- The scrubbing surface at the front of a robotic pool cleaner. It loosens algae and dirt from tile, concrete and liner.
- It sits on a plastic tube, 40 mm outside and 276 mm long, between two hub flanges of 46 mm.
- The tube's axis runs 36 mm above the pool floor. The chassis leaves 39 mm of radius above and behind it.
- The tube turns at 115 rpm in both directions while the robot travels at 12.5 m/min.
- It wears out. The owner must replace it by hand, with the tube and both hubs still on the robot.
- It must not slip on the tube or scratch a liner.
- Chlorinated water, sun when stored.
- Needed: 100,000 a year, plus spares.

Since the tube stays in place, a closed sleeve cannot be fitted. The brush is therefore a mat with one seam, moulded in soft TPE, that wraps round the tube.

The seam is locked by eight T-shaped tabs with 9 mm necks and 17 mm heads, which fingers can press in and pull out. The bore is moulded at 39 mm. The tabs first take up the seam's 1 mm slit, so on the 40 mm tube the mat is stretched by about 1.8% and grips.

The fins are moulded to a radius of 36 mm. The tube pushes them out by nearly 0.5 mm, so they press that far onto the floor and clear the chassis by about 2.5 mm. They stand 14 mm above the mat and thin from about 1.8 to 1 mm, so that they bend over most of their height and not only at the root. There are 15 rows of 20 fins; the sixteenth row would stand on the seam and is left out. Gaps between the fins let each bend alone over a joint in the tiles.

Each fin is turned 2° from the next, in a chevron about the middle. The fins of a row then strike two at a time and not all at once, and the seam follows the same line between them.

CAD program (build123d, mm):

```python
"""Front brush, drawn upright: z runs along the tube's axis, and z = 0 is the tube's middle."""

import math
from build123d import *

DRAFT = 0.6
PITCH = 10.25
FRONT_TEETH = 40
REAR_TEETH = 22
BELT = 4
LUG = 3
FRONT_R, REAR_R = (teeth * PITCH / math.tau for teeth in (FRONT_TEETH, REAR_TEETH))
WHEELBASE = 330.5
FRONT = (-150, FRONT_R + BELT / 2 + LUG)  # y, z
REAR = (FRONT[0] + WHEELBASE, REAR_R + BELT / 2 + LUG)
FRONT_BRUSH_R = 36
SKIN = 2
STRETCH = 0.975
BRUSHES = {"front": (FRONT_BRUSH_R, 40, 138, 16, 20, 2), "rear": (REAR[1], 50, 143, 12, 11, 0)}
FIRST_ROW, SKIN_SEAM, SKIN_SLIT, SKIN_TABS = 45, 180, 1, (8, 4, 5, 9)  # first row and seam in degrees round the brush; the slit's width in mm; the seam's tabs: count, and half their length, neck and head, to the middle of the slit
ALONG_X = Plane.YZ
CUT = Mode.SUBTRACT


def tan(degrees):
    return math.tan(math.radians(degrees))


def rect(x0, x1, y0, y1, r=0):
    return [(x0, y0, r), (x1, y0, r), (x1, y1, r), (x0, y1, r)]


def outline(corners, grow=0.0, z=0.0):
    """The closed wire through corners (x, y) or (x, y, radius) at height z, moved outward by grow."""
    spots = [Vector(c[0], c[1], z) for c in corners]
    hand = math.copysign(1, sum(a.cross(b).Z for a, b in zip(spots, spots[1:] + spots[:1])))
    edges, ends = [], []
    for k, spot in enumerate(spots):
        come, go = (spot - spots[k - 1]).normalized(), (spots[(k + 1) % len(spots)] - spot).normalized()
        spot += (come + go).cross(Vector(0, 0, hand)) * (grow / (1 + come.dot(go)))
        turn = math.atan2(come.cross(go).Z * hand, come.dot(go))
        radius = max(corners[k][2] + math.copysign(1, turn) * grow, 0.2) if len(corners[k]) > 2 and corners[k][2] else 0
        leg = radius * math.tan(abs(turn) / 2)
        ends.append((spot - come * leg, spot + (go - come).normalized() * radius * (1 / math.cos(turn / 2) - 1) if radius else None, spot + go * leg))
    for k, (start, middle, end) in enumerate(ends):
        edges += [] if middle is None else [Edge.make_three_point_arc(start, middle, end)]
        edges.append(Edge.make_line(end, ends[(k + 1) % len(ends)][0]))
    return Wire(edges)


def prism(corners, z0, z1, draft=DRAFT, grow=0.0, on=Plane.XY):
    """The outline at z0, drawn to z1; it narrows by draft on the way (negative: it widens)."""
    return Solid.make_loft([on * outline(corners, grow, z0), on * outline(corners, grow - abs(z1 - z0) * tan(draft), z1)], ruled=True)


def box(x0, x1, y0, y1, z0, z1):
    return Solid.make_box(abs(x1 - x0), abs(y1 - y0), abs(z1 - z0), Plane((min(x0, x1), min(y0, y1), min(z0, z1))))


def one(shape):
    """The solid that a boolean left."""
    return max(shape.solids(), key=lambda s: s.volume)


def fin_rows(brush):
    """The degrees of the rows of fins; none stands on the seam."""
    rows = BRUSHES[brush][3]
    return [row for row in (FIRST_ROW + 360 * k / rows for k in range(rows)) if row != SKIN_SEAM]


def chevron(brush, z):
    """The degrees by which a row of fins is turned at z."""
    *_, half, _, count, step = BRUSHES[brush]
    return (abs(z) / half - 0.5) * count / 2 * step


def fin_places(brush):
    """Each fin's place along its row."""
    *_, half, _, count, _ = BRUSHES[brush]
    return [Pos(Z=z) * Rot(Z=chevron(brush, z)) for z in (half * ((2 * k + 1) / count - 1) for k in range(count))]


def skin_seam(brush):
    """A slit that follows the chevron and runs round T-shaped tabs."""
    (_, tube, half, *_), (count, long, neck, head) = BRUSHES[brush], SKIN_TABS
    tab = [(-long, -neck), (0, -neck), (0, -head), (long, -head), (long, head), (0, head), (0, neck), (-long, neck)]
    line = [(tube / 2 * tan(chevron(brush, z)) + a, z + b) for z in (half * ((2 * k + 1) / count - 1) for k in range(count)) for a, b in tab]
    corners = [(-30, -2 * half), (line[0][0], -2 * half), *line, (line[-1][0], 2 * half), (-30, 2 * half)]
    flap = lambda grow: prism(corners, tube / 2 - 3, tube / 2 + SKIN + 1, 0, grow, ALONG_X)
    return one(one(flap(SKIN_SLIT / 2) - flap(-SKIN_SLIT / 2)) & box(0, tube, -15, 15, -half - 1, half + 1)).rotate(Axis.Z, SKIN_SEAM)


brush = "front"

radius, tube, half, _, count, _ = BRUSHES[brush]
length = 2 * half / count
fin = Solid.make_loft([ALONG_X * outline(rect(-t, t, -w, w), z=r) for r, t, w in ((tube / 2 + 1, 0.9, length / 2 - 0.55), (radius - 0.02, 0.5, length / 2 - 0.75))], ruled=True)
with BuildPart() as skin:
    with BuildSketch():
        Circle(tube / 2 + SKIN)
        Circle(STRETCH * tube / 2, mode=CUT)
    extrude(amount=half, both=True)
    add(skin_seam(brush), mode=CUT)
    add([place * fin.rotate(Axis.Z, row) for place in fin_places(brush) for row in fin_rows(brush)])

result = skin.part
```
